A drone's payload pod is lifted up between the fuselage sides and held by four hand screws. This bracket receives the left rear one. 100 are needed a year.

Datum: x from the centreline, y aft, z from the longeron's top, in mm.

- The M5 screw enters level, square to the hull's side, at y 310, z 35. The pod's skin is there at about x 126.
- The screw clamps an 8 mm bush whose inner end lies 10 mm inside that skin. Take an M5 x 8 insert, 6 mm outside, behind it.
- The pod's side slides up past. Below z 64, nothing may stand further out than the bush's end.
- Supports available, to which the bracket is bonded with filled epoxy: the keel's outer face at x 101, the longeron's top out to x 108, and the fuselage side's inner face above z 64.3, at about x 118.
- Load: 90 N downward in a 3 g landing, plus the screw's clamping force.

The screw sits in a 15 mm gap between keel and pod, with three surfaces to lean on at different angles. A PA12 print reaches all three in one piece, and at 100 a year it needs no tool.

A 12 mm boss holds the insert in a 6 mm hole, 11 mm deep. Its face stands 10.3 mm inside the pod's skin, 0.3 mm behind the bush's end, so that the pod can slide up and is then clamped metal to shoe. A PA12 print varies by about 0.3 mm, so with a gap of only 0.05 mm the boss could stand 0.25 mm in the bush's way. The screw draws the pod's thin side in to the boss.

A plate 22 wide, 46 high and 2 mm thick spreads the load on the keel. A 3 mm upright web joins it to the boss and rests on the longeron, so that the 90 N runs down in the web's plane.

Above the pod's edge, from z 64.8, an 8 mm high pad reaches out to the fuselage side. It props the side's free lower edge and steadies the top of the bracket.

The model, in build123d:

```python
"""Left rear shoe."""

import math
from functools import cache
from build123d import *

GLUE = 0.17  # bond line between a skin and what lies inside it
SEAM = 0.3  # gap at a field joint or hatch
HULL = [  # y, half width, height above and depth below the waterline
    (-580, 0, 0, 0), (-530, 60, 46, 50), (-400, 107, 97, 101), (-230, 132, 137, 128), (0, 138, 158, 138), (230, 133, 159, 135),
    (480, 116, 136, 118), (720, 94, 104, 93), (940, 74, 77, 68), (1130, 58, 55, 51), (1310, 43, 40, 40)]
HULL_FULLNESS = 2.5
HULL_DRAFT = 2
HULL_WALL = 1.1
NOSE_Y = HULL[0][0]
POD_TOP = 64
POD_SCREW_Y, POD_SCREW_Z = (60, 310), 35
HANGER = (18, 10, 45)
SHOE, SHOE_WALL, SHOE_BOSS, SHOE_PAD, SHOE_PLAY = (22, 46), 2, 12, 8, 0.3  # width and height on the keel of the shoe that takes a pod screw; its play behind the bush is what a print varies by
THIN_PLY = 3
POD_WAIST = 108
KEEL_X = 98


def curve(point, start, end, steps):
    """A spline through point(t), with its true direction at both ends."""
    step, near = (end - start) / steps, (end - start) * 1e-5
    ways = [(point(start + near) - point(start)) * (step / near), (point(end) - point(end - near)) * (step / near)]
    return Edge.make_spline([point(start + k * step) for k in range(steps + 1)], ways, parameters=list(range(steps + 1)), scale=False)


def closed(*parts):
    """A wire through edges and points, with straight lines where they don't meet."""
    ends = [(p.start_point(), p.end_point()) if isinstance(p, Edge) else (Vector(p), Vector(p)) for p in parts]
    edges = []
    for part, (_, end), (start, _) in zip(parts, ends, ends[1:] + ends[:1]):
        edges += [part] if isinstance(part, Edge) else []
        edges += [Edge.make_line(end, start)] if (start - end).length > 1e-5 else []
    return Wire(edges)


def spread(start, end, step):
    count = max(round(abs(end - start) / step), 1)
    return [start + (end - start) * k / count for k in range(count + 1)]


def flat(wire):
    face = Face(wire)
    return face if face.normal_at().Z > 0 else -face


def rod(place, d, start, end):
    """A cylinder along the Z of a place."""
    return Solid.make_cylinder(d / 2, end - start, Plane(place).offset(start))


@cache
def hull_bends():
    """Second derivatives of the natural spline through HULL, which runs on the root of the distance from the nose."""
    u = [math.sqrt(row[0] - NOSE_Y) for row in HULL]
    bends = [[0.0] * 3 for _ in u]
    for _ in range(40):
        for k in range(1, len(u) - 1):
            a, b = u[k] - u[k - 1], u[k + 1] - u[k]
            for i in range(3):
                kink = (HULL[k + 1][i + 1] - HULL[k][i + 1]) / b - (HULL[k][i + 1] - HULL[k - 1][i + 1]) / a
                bends[k][i] = (6 * kink - a * bends[k - 1][i] - b * bends[k + 1][i]) / (2 * (a + b))
    return u, bends


def hull_sizes(y, inset=0):
    """Half width, height and depth at y, inset below the outer surface."""
    if inset:
        return [v - inset * math.hypot(1, (w - v) / 0.1) for v, w in zip(hull_sizes(y), hull_sizes(y + 0.1))]
    knots, bends = hull_bends()
    u = math.sqrt(y - NOSE_Y)
    k = min(sum(u > v for v in knots[1:]), len(knots) - 2)
    h = knots[k + 1] - knots[k]
    b = (u - knots[k]) / h
    a = 1 - b
    return [a * HULL[k][i + 1] + b * HULL[k + 1][i + 1] + ((a**3 - a) * bends[k][i] + (b**3 - b) * bends[k + 1][i]) * h * h / 6 for i in range(3)]


def hull_x(y, z, inset=0):
    wide, high, deep = hull_sizes(y, inset)
    rise = min(abs(z) / (high if z > 0 else deep), 1)
    return (wide - math.tan(math.radians(HULL_DRAFT)) * abs(z)) * (1 - rise**HULL_FULLNESS) ** (1 / HULL_FULLNESS)


def hull_arc(sizes, side, place):
    """Half a section, above (1) or below (-1) the waterline; place turns (x, z) into a point."""
    wide, high = sizes[0], sizes[1 if side > 0 else 2]

    def point(turn):
        c, s = math.cos(turn), abs(math.sin(turn))
        full = (abs(c) ** HULL_FULLNESS + s**HULL_FULLNESS) ** (1 / HULL_FULLNESS)
        return place((wide - math.tan(math.radians(HULL_DRAFT)) * high * s / full) * c / full, side * high * s / full)

    return curve(point, *((0, math.pi) if side > 0 else (math.pi, 0)), 20)


def hull_body(stations, inset=0):
    return Solid.make_loft([closed(*(hull_arc(hull_sizes(y, inset), side, lambda x, z: Vector(x, y, z)) for side in (1, -1))) for y in stations])


def flank(y, z):
    """A place on the left flank: Z points out, X aft."""
    at = Vector(hull_x(y, z), y, z)
    aft, up = Vector(hull_x(y + 0.1, z), y + 0.1, z) - at, Vector(hull_x(y, z + 0.1), y, z + 0.1) - at
    return Plane(at, x_dir=aft, z_dir=aft.cross(up)).location


def level_flank(y, z):
    """The same place with a level Z."""
    place = Plane(flank(y, z))
    return Plane(place.origin, x_dir=place.x_dir, z_dir=place.x_dir.cross(Vector(0, 0, 1))).location


POD_SCREWS = [level_flank(y, POD_SCREW_Z) for y in POD_SCREW_Y]
KEEL_OUTSIDE = KEEL_X + THIN_PLY
SHOE_FACE = HANGER[1] + SHOE_PLAY
k = 1

place, y, pad = POD_SCREWS[k], POD_SCREW_Y[k], POD_TOP + SEAM + 0.5
edge = place.position.X - SHOE_FACE - 1
with BuildPart() as shoe:
    add(rod(place, SHOE_BOSS, -SHOE_FACE - 30, -SHOE_FACE))
    split(bisect_by=Plane.YZ.offset(KEEL_OUTSIDE + 1))
    with BuildSketch(Plane.XZ.offset(-y)):
        add(flat(closed((KEEL_OUTSIDE, 0), (POD_WAIST, 0), (edge, POD_SCREW_Z - SHOE_BOSS), (edge, pad + SHOE_PAD), (edge - 8, pad + SHOE_PAD), (KEEL_OUTSIDE, SHOE[1]))))
    extrude(amount=SHOE_WALL * 0.75, both=True)
    with Locations((KEEL_OUTSIDE, y)):
        Box(SHOE_WALL, *SHOE, align=(Align.MIN, Align.CENTER, Align.MIN))
    with Locations((edge - 3, y, pad)):
        Box(20, SHOE[0], SHOE_PAD, align=(Align.MIN, Align.CENTER, Align.MIN))
    add(hull_body(spread(y - 20, y + 20, 10), HULL_WALL + GLUE), mode=Mode.INTERSECT)
    add(rod(place, 6, -SHOE_FACE - 11, 0), mode=Mode.SUBTRACT)

result = shoe.part
```
